Cooling air runs forward along a motor's finned frame and must be kept against the fins. This part covers the upper half; a matching half meets it at the height of the axis. Stations run rearward from the motor's mounting face.

- Frame rails: flat, 110 from the axis, on top and at both sides. The frame's corners are cut away from 70 outward.
- Threads: M4 in both sides, 64 above the axis, at stations 84 and 186. An M8 eyebolt, 58 right of the middle seen from behind, at station 179, clamps through the part.
- Hood behind: front edge at station 225, an octagon 223 across with flats 145 wide.
- Ahead of station 73, keep clear for air and mounting screws.
- Rough handling; 2,500 a year.

A constant section with straight edges needs no forming die at 2,500 a year: it is laser cut from 1.5 DC01 and bent four times by 45°.

The sheet lies on the rails, so its outside is 111.5 from the axis, flush with the hood. The rails back it against knocks. The corners are bevelled by 39. Square corners would open larger ducts, and more air would bypass the fins.

It runs from station 73 to 224.6, with a seam of 0.4 to the hood. Its lower edges stop 0.2 above the axis to leave the same seam between halves. Bends have an inside radius of 2. The four side holes are 4.5 and the eyebolt's hole is 9.

The part in CadQuery (millimetres):

```python
"""Upper shroud. The origin is on the motor's axis at station 73, the part's front edge; Z points to the rear, Y up and X to the right seen from behind."""

import math
import cadquery as cq

CLEAR = {3: 3.4, 4: 4.5, 5: 5.5, 6: 6.6, 8: 9.0}
SQUARE = 220
HALF = SQUARE / 2
EYE_X = 58
EYE_REAR_AT = 179
SIDE_SCREW_UP = 64
SIDE_SCREW_AT = (84, 186)
SKIN_T, SHROUD_BEND_R = 1.5, 2
SHROUD_HALF, SHROUD_FLAT = HALF + SKIN_T, 72.5
SHROUD_AT, HOOD_AT, SEAM = 73, 225, 0.4
SHROUD_LEN = HOOD_AT - SEAM - SHROUD_AT


def lean(height, degrees):
    return height * math.tan(math.radians(degrees))


def octagon(half, flat):
    return [(half, -flat), (half, flat), (flat, half), (-flat, half), (-half, flat), (-half, -flat), (-flat, -half), (flat, -half)]


def inset_flat(flat, inset):
    return flat - lean(inset, 22.5)


eye_hole = True


def body(inset, radius):
    half, flat = SHROUD_HALF - inset, inset_flat(SHROUD_FLAT, inset)
    points = [(half, SEAM / 2), *octagon(half, flat)[1:5], (-half, SEAM / 2)]
    return (
        cq.Workplane("XY")
        .polyline(points)
        .close()
        .extrude(SHROUD_LEN)
        .edges("|Z and (not <Y)")
        .fillet(radius)
    )


shroud = body(0, SHROUD_BEND_R + SKIN_T).cut(body(SKIN_T, SHROUD_BEND_R))

side_screws = (
    cq.Workplane("YZ")
    .pushPoints([(SIDE_SCREW_UP, at - SHROUD_AT) for at in SIDE_SCREW_AT])
    .circle(CLEAR[4] / 2)
    .extrude(SQUARE, both=True)
)
shroud = shroud.cut(side_screws)

if eye_hole:
    eye = (
        cq.Workplane("XZ")
        .center(EYE_X, EYE_REAR_AT - SHROUD_AT)
        .circle(CLEAR[8] / 2)
        .extrude(SQUARE, both=True)
    )
    shroud = shroud.cut(eye)

result = shroud
```
